An incubator's chamber needs a cover that forms an air duct on its rear wall, returns the air low down and stops the wire shelves as they slide home. From the rear wall, the chamber's middle and the floor, there are M4 threads 211 mm either side at heights of 460 and 1590 mm; inside the duct, heater rods at up to 220 °C reach 45 mm out and panels reach 191 mm either side; a fan panel with a 116 mm intake continues the cover from 1630.5 mm upward; the shelves' 8 mm rear rods must stop 65 mm out, the lowest centred at 430 mm and others at steps of 42.5 mm above; and the chamber's step lies at 340 mm. The air is at 3 to 70 °C and may be damp, the face is wiped with 70% ethanol, and 400 are made a year.

One folded sheet can be both duct and shelf stop. The baffle is a hat section of 0.8 mm 304, which stands damp air, ethanol and the heater's radiation. Laser and press brake make it without a dedicated tool.

Its face is 400 mm wide and lies 65 mm off the wall, where the shelves must stop. That leaves 19 mm in front of the heater rods and 8 mm beside the panels.

Five slots of 50 x 100 mm, centred at a height of 500 mm, give 25,000 mm², 2.4 times the fan's intake of 10,570 mm², so they throttle it little. More air leaves under the lower edge, 80 mm above the step. That edge lies at 420 mm, 6 mm below the lowest shelf's rod, so this shelf also meets the sheet. Lands of 25 mm between the slots stop a shelf set at their height.

Flanges with four 5 mm holes let the baffle come off for access to the heater and evaporator.

The part in OpenSCAD (millimetres):

```openscad
// Baffle. x = 0 is the chamber's middle, and z = 0 the floor under the incubator.
// y runs rearward from the cabinet's front, so the chamber's rear wall lies at y = 495.

$fn = 96;

SKIN = 0.8;
PLATE = 4;
PASS = 4.5;
WALL_Y = 495;
BAFFLE_X = 200;
BAFFLE_Y = 430;
BAFFLE_LOW = 420;
BAFFLE_TOP = 1630;
HAT_FLANGE = 21;
OUTLET = [50, 100];
OUTLET_Z = 500;
OUTLET_PITCH = 75;

// Holes through the sheet that lies at this y; the section is drawn in x and z.
module pierce(at) {
    translate([0, at + PLATE, 0])
        rotate([90, 0, 0])
            linear_extrude(2 * PLATE)
                children();
}

module rounded_rectangle(size, r) {
    offset(r = r)
        square([size[0] - 2 * r, size[1] - 2 * r], center = true);
}

// The space behind the hat's front skin, with bends of inside radius t.
module hat_space(half, y, t) {
    edge = half + HAT_FLANGE + PLATE;
    offset(r = -t)
        offset(r = 3 * t)
            offset(delta = -2 * t)
                polygon([
                    [-edge, WALL_Y - t], [-half, WALL_Y - t], [-half, y],
                    [half, y], [half, WALL_Y - t], [edge, WALL_Y - t],
                    [edge, WALL_Y + PLATE], [-edge, WALL_Y + PLATE]
                ]);
}

// Sheet with square bends of inside radius t.
module hat_section(half, y, t) {
    intersection() {
        difference() {
            hat_space(half, y, t);
            offset(r = -t)
                hat_space(half, y, t);
        }
        translate([-half - HAT_FLANGE, y - PLATE])
            square([2 * (half + HAT_FLANGE), WALL_Y - y + PLATE]);
    }
}

// A panel that stands off the chamber's rear wall on two screwed flanges.
module hat(half, y, span, t) {
    difference() {
        translate([0, 0, span[0]])
            linear_extrude(span[1] - span[0])
                hat_section(half, y, t);
        pierce(WALL_Y)
            for (s = [-1, 1], z = [span[0] + 40, span[1] - 40])
                translate([s * (half + 11), z])
                    circle(d = PASS + 0.5);
    }
}

module baffle() {
    difference() {
        hat(BAFFLE_X, BAFFLE_Y, [BAFFLE_LOW, BAFFLE_TOP], SKIN);
        pierce(BAFFLE_Y)
            for (k = [-2:2])
                translate([k * OUTLET_PITCH, OUTLET_Z])
                    rounded_rectangle(OUTLET, r = 4);
    }
}

baffle();
```
